A sweeper's bumper slides on two rods, one each side of the steered front wheel. Each rod needs a carrier on the frame; 400 a year, and one design should serve left and right.

Heights are above ground; lengths are from the carrier's middle.
- It fixes to the outer face of an upright frame plate, whose lower edge is at 288 mm in front and lower toward the rear.
- The 20 mm rod lies 28 mm outside that face at 168.5 mm, in two plain bushes 23 mm outside with 1.5 mm flanges. Spring and seat need 183 mm between the flanges.
- A wheel guard bolts to its inner side with two M6 bolts at 198 mm, 20 and 48 mm to the rear.
- With the guard off, a driver must reach wheel bolts on a 72 mm circle, centred 20 mm to the rear at 125 mm.
- The bumper's end stop pushes back with up to 1,050 N at one rod, when the bumper is pushed at that end.

Two bushes in line on one base suggest a channel: one 4 mm S235 sheet, laser-cut, with two bends. The web is welded to the frame plate and each flange holds a bush. Bending moves holes, so the 23 mm seats are reamed through both flanges afterwards.

The flanges stand 186 mm apart inside, which leaves the 183 mm between the bush flanges. The web runs from 146 to 330 mm height and so laps the frame plate by at least 42 mm. An arch 140 mm wide, up to 188 mm, opens the way to the wheel bolts. The rod crosses it from 158.5 to 178.5 mm and hides the top of their circle, at 161 mm, so the wheel is turned until each bolt in turn lies in its lower half.

The guard's holes are repeated in front of the middle, so the same piece turned round fits the other side. If only 60 mm of flange height carries the stop, 1,050 × 26 / 160 = 171 MPa, under S235's yield.

The part in build123d (millimetres):

```python
"""Bumper hanger. A channel on an upright frame plate (the cheek), whose two flanges carry a guide rod. Drawn for the right side: x runs rearward from its middle, y outward from the sweeper's middle plane, with the plate's outer face at 150, and z up from the ground."""

import math
from build123d import *

CUT = Mode.SUBTRACT


def rounded(points, closed=True):
    """Lines through points (u, v) or (u, v, radius), with a tangent arc at each corner that has a radius."""
    corners = []
    for k, point in enumerate(points):
        p = Vector(*point[:2])
        if len(point) == 2:
            corners.append((p, None, p))
            continue
        a, b = ((Vector(*points[i % len(points)][:2]) - p).normalized() for i in (k - 1, k + 1))
        half = math.radians(a.get_angle(b)) / 2
        reach = point[2] / math.tan(half)
        corners.append((p + a * reach, p + (a + b).normalized() * point[2] * (1 / math.sin(half) - 1), p + b * reach))
    edges = []
    for k, (start, middle, end) in enumerate(corners):
        if middle is not None:
            edges.append(Edge.make_three_point_arc(start, middle, end))
        following = corners[(k + 1) % len(corners)][0]
        if (closed or k < len(corners) - 1) and (following - end).length > 1e-6:
            edges.append(Edge.make_line(end, following))
    return Wire(edges)


def outline(points):
    face = Face(rounded(points))
    return face if face.normal_at().Z > 0 else -face


def discs(points, d):
    return [Face(Wire.make_circle(d / 2, Plane((*p, 0)))) for p in points]


def strip(points, t, r):
    """The section of a bent sheet: points lie on its middle line, r is the inside radius."""
    p = [Vector(*q) for q in points]
    ways = [(b - a).normalized() for a, b in zip(p, p[1:])]
    sides = []
    for hand in (1, -1):
        side = []
        for q, a, b in zip(p, [ways[0], *ways], [*ways, ways[-1]]):
            mitre = Vector(-(a + b).Y, (a + b).X) / (1 + a.dot(b))
            corner, turn = q + mitre * (hand * t / 2), a.cross(b).Z
            side.append((corner.X, corner.Y) if abs(turn) < 1e-6 else (corner.X, corner.Y, r if turn * hand > 0 else r + t))
        sides.append(side)
    return outline(sides[0] + sides[1][::-1])


def symmetric(half):
    """An outline from its right half."""
    return outline([*half, *[(-u, *rest) for u, *rest in half[::-1] if u]])


CHEEK_Y = 145
CHEEK_T = 5
BUMPER_Z = 168
HANGER_X, HANGER_L, HANGER_T, HANGER_Z, HANGER_ARCH = -890, 190, 4, (146, 330), (140, 188)  # the arch lets a driver reach the wheel's bolts
ARM_Y = 178
ARM_TUBE = (30, 25)
ARM_WALL = 2
GUIDE_D = 20
GUIDE_Z = BUMPER_Z + ARM_TUBE[1] / 2 - ARM_WALL - GUIDE_D / 2
GUIDE_BUSH_D = 23
WHEEL_GUARD_BOLTS = [(x, 198) for x in (-870, -842)]

(low, high), (wide, top), y, tip = HANGER_Z, HANGER_ARCH, CHEEK_Y + CHEEK_T + HANGER_T / 2, ARM_Y + GUIDE_D
with BuildPart() as channel:
    with BuildSketch(Plane.XY.offset(low)):
        add(strip([(-HANGER_L / 2, tip), (-HANGER_L / 2, y), (HANGER_L / 2, y), (HANGER_L / 2, tip)], HANGER_T, HANGER_T))
    extrude(amount=high - low)
    with BuildSketch(Plane.XZ.offset(-y)):
        add(symmetric([(wide / 2, low), (wide / 2, top, 8)]))
        add(discs([(s * (x - HANGER_X), z) for x, z in WHEEL_GUARD_BOLTS for s in (-1, 1)], 7))
    extrude(amount=HANGER_T, both=True, mode=CUT)
    with BuildSketch(Plane.YZ):
        add(discs([(ARM_Y, GUIDE_Z)], GUIDE_BUSH_D))
    extrude(amount=HANGER_L, both=True, mode=CUT)

result = channel.part
```
